The lid of a benchtop centrifuge has a steel liner underneath. This part is the outer cover that people see, wipe and grip.

- Datum: the deck's top. x runs from the middle, y back from the deck's front edge, z up.
- The liner's top face is at z 9.5. It is 384 mm wide, reaches from y -21 to 426, and has 4.5 mm holes at (0, 21), (±126, 21) and (±131, 368).
- Cooling air enters beside the liner's side flanges, whose outer faces are at x ±186.5. Leave 5 mm or more.
- Hinges 33 mm wide pass through the rear at x ±131, up to z 17.5. A 2.5 mm earth lead runs beside one.
- A clear disc, 30 mm wide with a 23.8 mm plug below, sits over the spindle at (0, 227).
- Someone may pull up the front edge with 250 N.
- Stay below z 132 and within 440 mm of width.
- Water and 70% ethanol; flame-retardant; 2,000 a year.

A large curved cover at 2,000 a year suits one injection moulding, in flame-retardant ABS with 3 mm walls. The sides lean 2° to leave the mould. The roof is arched both ways, which makes it stiffer than a flat one, and peaks about 78 mm above the deck.

The shell is 392 mm wide at its rim. That leaves about 6 mm beside the liner's flanges for air, and a thin pip on each side centres the liner in it.

Five 9 mm bosses take self-tapping threads. The front three stand directly on the liner. At the rear the roof is some 51 mm above it, so 35 mm spacers keep those bosses short. A 250 N pull at the edge puts 250 x 395 / 347 = 285 N on the front screws. If one boss takes it all, it sees 285 / 54.5 = 5 MPa.

The hinge openings are 42 mm wide, which leaves room for the earth lead. They run out at the rim, so they need no slides. The disc sits in a dish with a 24 mm hole.

CAD program (CadQuery, mm):

```python
"""Lid shell."""

import math

import cadquery as cq

DEPTH = 430
AXIS_Y = 227
SKIN = 1.5
WALL = 3
BOSS_D, PILOT_D = 9, 3.4  # for tapping screws 4.2
HINGE_X = 131
HINGE_W = 33
LID_RIM, LID_HALF, LID_FRONT, LID_CORNER, LID_BOW = 7, 196, -27, -4, 2400
LID_CROWN = [(-40, 5.5), (265, 72), (440, 58)]  # front, highest point, rear
TONGUE_CROWN, TONGUE_R, TONGUE_BLEND = [(-40, -2), (250, 78.5), (440, 58)], 124, 16
GLASS_Z, GLASS_D, GLASS_HOLE, DISH_D = 72, 30, 24, 42
LINER_Z = 8
SLIT_X = 186
LID_SCREWS, SPACERS, SPACER_L = [(-126, 21), (0, 21), (126, 21)], [(-HINGE_X, 368), (HINGE_X, 368)], 35


def arc_point(top, end):
    """A point halfway along y on the arc that leaves top level and runs to end."""
    dy, drop = end[0] - top[0], top[1] - end[1]
    r = (dy**2 + drop**2) / (2 * drop)
    return top[0] + dy / 2, top[1] - r + (r**2 - dy**2 / 4) ** 0.5


def crown(points, inset):
    """All that lies under a roof which is arched both ways."""
    front, top, rear = [(y, z - inset) for y, z in points]
    return (
        cq.Workplane("YZ")
        .moveTo(*front)
        .threePointArc(arc_point(top, front), top)
        .threePointArc(arc_point(top, rear), rear)
        .lineTo(rear[0], -30)
        .lineTo(front[0], -30)
        .close()
        .revolve(14, (0, -LID_BOW), (1, -LID_BOW))
        .rotate((0, 0, -LID_BOW), (0, 1, -LID_BOW), -7)
    )


def eaves(part):
    """The edges round an arched roof."""
    roof = [f for f in part.faces().vals() if f.normalAt().z > 0.8]
    edges = [e for f in roof for e in f.Edges()]
    return [e for e in edges if sum(e.isSame(other) for other in edges) == 1]


def lid_plan(half, front, corner, rear, r):
    return (
        cq.Sketch()
        .arc((-half, corner), (0, front), (half, corner))
        .segment((half, rear))
        .segment((-half, rear))
        .close()
        .assemble()
        .vertices()
        .fillet(r)
    )


def lid_tongue(inset):
    """The raised tongue, with sides at 45 degrees and a round rear end."""
    r = TONGUE_R - 1.4 * inset
    low, high = -20, 85
    foot, head = r + LID_CROWN[1][1] - low, r + LID_CROWN[1][1] - high
    plane = cq.Workplane("XZ", origin=(0, AXIS_Y, 0))
    end = plane.polyline([(0, low), (foot, low), (head, high), (0, high)]).close().revolve(180, (0, 0), (0, 1))
    tongue = (
        cq.Workplane("XZ", origin=(0, AXIS_Y, 0))
        .polyline([(-foot, low), (foot, low), (head, high), (-head, high)])
        .close()
        .extrude(300)
        .union(end)
        .intersect(crown(TONGUE_CROWN, inset))
    )
    tongue = tongue.newObject([e for e in eaves(tongue) if e.Center().y > 0]).fillet(TONGUE_BLEND - inset)
    return tongue.cut(cq.Workplane("XY", origin=(0, 0, 15)).rect(1000, 1200).extrude(-100))


def lid_form(inset):
    """The lid as a solid, inset from its outer face, with the raised tongue that fades out toward the front."""
    plan = lid_plan(LID_HALF - inset, LID_FRONT + inset, LID_CORNER + 0.8 * inset, DEPTH - inset, 10 - inset)
    form = (
        cq.Workplane("XY", origin=(0, 0, LID_RIM))
        .placeSketch(plan)
        .extrude(75, taper=2)
        .intersect(crown(LID_CROWN, inset))
    )
    if not inset:
        form = form.newObject(eaves(form)).fillet(WALL + 0.5)
    dish = (
        cq.Workplane("XZ", origin=(0, AXIS_Y, 0))
        .polyline(
            [
                (0, GLASS_Z - inset),
                (GLASS_D / 2 + 0.3 + inset / 2, GLASS_Z - inset),
                (DISH_D / 2 + 2 + 1.5 * inset, GLASS_Z + 8),
                (0, GLASS_Z + 8),
            ]
        )
        .close()
        .revolve(360, (0, 0), (0, 1))
    )
    return form.union(lid_tongue(inset)).cut(dish)


def lid_fittings():
    """Screw bosses, and the pips that centre the liner."""
    boss = (
        cq.Workplane("XZ")
        .polyline([(PILOT_D / 2, 0), (BOSS_D / 2, 0), (BOSS_D / 2 + 0.3, 30), (PILOT_D / 2 - 0.3, 30)])
        .close()
        .revolve(360, (0, 0), (0, 1))
    )
    spread = 2 * 70 * math.tan(math.radians(0.6))
    pip = (
        cq.Workplane("XY")
        .rect(10, 1.6)
        .workplane(offset=70)
        .rect(10 + spread, 1.6 + spread)
        .loft(ruled=True)
    )
    pip_x = SLIT_X + 5.5
    fittings = pip.translate((-pip_x, 308, LINER_Z)).union(pip.translate((pip_x, 308, LINER_Z)))
    for x, y, z in [(x, y, 0) for x, y in LID_SCREWS] + [(x, y, SPACER_L) for x, y in SPACERS]:
        fittings = fittings.union(boss.translate((x, y, LINER_Z + SKIN + z)))
    return fittings.intersect(lid_form(WALL / 2))


def lid_openings():
    glass_hole = cq.Solid.makeCone(
        GLASS_HOLE / 2 + 0.1, GLASS_HOLE / 2, WALL, cq.Vector(0, AXIS_Y, GLASS_Z - WALL), cq.Vector(0, 0, 1)
    )
    return (
        cq.Workplane("XY", origin=(0, 0, LID_RIM))
        .pushPoints([(-HINGE_X, DEPTH), (HINGE_X, DEPTH)])
        .rect(HINGE_W + 9, 12)
        .extrude(12, taper=3)
        .union(cq.Workplane(obj=glass_hole))
    )


result = lid_form(0).cut(lid_form(WALL)).union(lid_fittings()).cut(lid_openings())
```
